- Job: hold a ring magnet behind an air piston, and carry the rear cushion ring.
- Datum: the piston's rear face, distances rearward.
- Piston: 11.7 mm across, with a centring recess 5 mm wide and 1 mm deep.
- Magnet: sintered, brittle, 11 × 8 × 2 mm ±0.05, lying against the piston. It must not be clamped.
- Cushion: seats at 3.35 mm. It has a 7.6 mm lip 0.7 mm thick, then opens to 8.5 mm.
- An M3 × 12 socket screw, head 5.5 × 3 mm, passes through into the piston rod. It needs at least 5 mm of thread there, and the rod's end lies 4.85 mm ahead of the datum.
- The end wall meets the cushion 5.55 mm behind the datum. No metal may touch it within 0.7 mm of cushion squeeze. Load there: up to about 460 N.
- The bore is 12 mm. Switches outside read the magnet. 3,000 a year.

The brittle magnet must not be clamped, so the screw force needs its own path. The holder's 7.85 mm hub passes through the magnet and seats on the piston. It is 2.15 mm long, which leaves a nominal 0.1 mm beside the thickest magnet.

It is turned and parted from 6061-T6 bar in one chucking. Aluminium leaves the field alone.

- An 11.5 mm flange, 1.2 mm thick, shuts the magnet in and backs the cushion.
- A 4.9 mm pilot, 0.8 mm long, centres it in the piston.
- Behind the flange, a 7.6 mm neck and an 8.4 mm bead hold the cushion by snap. They end 1.4 mm behind the flange, which leaves 0.8 mm of squeeze.
- The screw head sinks flush in a 5.8 mm counterbore, 3 mm deep. The screw then reaches 12 − 1.75 − 4.85 = 5.4 mm into the rod.

CAD program (build123d, mm):

```python
"""Magnet holder."""

from build123d import *

PISTON_CHAMFER = 0.3
NECK_D, NECK_L, BEAD_D, BEAD_L = 7.6, 0.9, 8.4, 0.5  # the cushion snaps over the bead at the rear end
MAGNET_BORE = 8
MAGNET_W = 2
MAGNET_PLAY = 0.15
HOLDER_D, HOLDER_FLANGE = 11.5, 1.2
PILOT_D, PILOT_L, PILOT_PLAY = 5, 0.8, 0.1  # centres the magnet holder on the piston
PISTON_HOLE = 3.2
HOLDER_CBORE_D = 5.8
HOLDER_CBORE_DEPTH = 3
HUB_L = NECK_L + BEAD_L
MAGNET_SEAT_D, MAGNET_AT = MAGNET_BORE - MAGNET_PLAY, HUB_L + HOLDER_FLANGE
HOLDER_L = MAGNET_AT + MAGNET_W + MAGNET_PLAY


def half_section(points):
    """The half section of a round feature, from (diameter, z) corners."""
    with BuildSketch(Plane.XZ) as section:
        with BuildLine():
            Polyline([(d / 2, z) for d, z in points], close=True)
        make_face()
    return section.sketch


def cushion_hub():
    # Neck and bead on z = 0, over which a cushion snaps
    with BuildPart() as hub:
        revolve(half_section([(0, 0), (NECK_D, 0), (NECK_D, NECK_L), (BEAD_D, NECK_L), (BEAD_D, HUB_L), (0, HUB_L)]), Axis.Z)
        chamfer(hub.edges().filter_by(GeomType.CIRCLE).sort_by(Axis.Z)[-1], PISTON_CHAMFER)
    return hub.part


# The rear part of the piston: it shuts the magnet in and carries the rear cushion. Its origin is the rear end
pilot, overall = PILOT_D - PILOT_PLAY, HOLDER_L + PILOT_L
with BuildPart() as holder:
    revolve(half_section([(0, HUB_L), (HOLDER_D, HUB_L), (HOLDER_D, MAGNET_AT), (MAGNET_SEAT_D, MAGNET_AT), (MAGNET_SEAT_D, HOLDER_L),
                          (pilot, HOLDER_L), (pilot, overall), (0, overall)]), Axis.Z)
    with Locations(Location((0, 0, HUB_L), (180, 0, 0))):
        add(cushion_hub())
    with Locations(Location((0, 0, 0), (180, 0, 0))):
        CounterBoreHole(PISTON_HOLE / 2, HOLDER_CBORE_D / 2, HOLDER_CBORE_DEPTH, overall)

result = holder.part
```
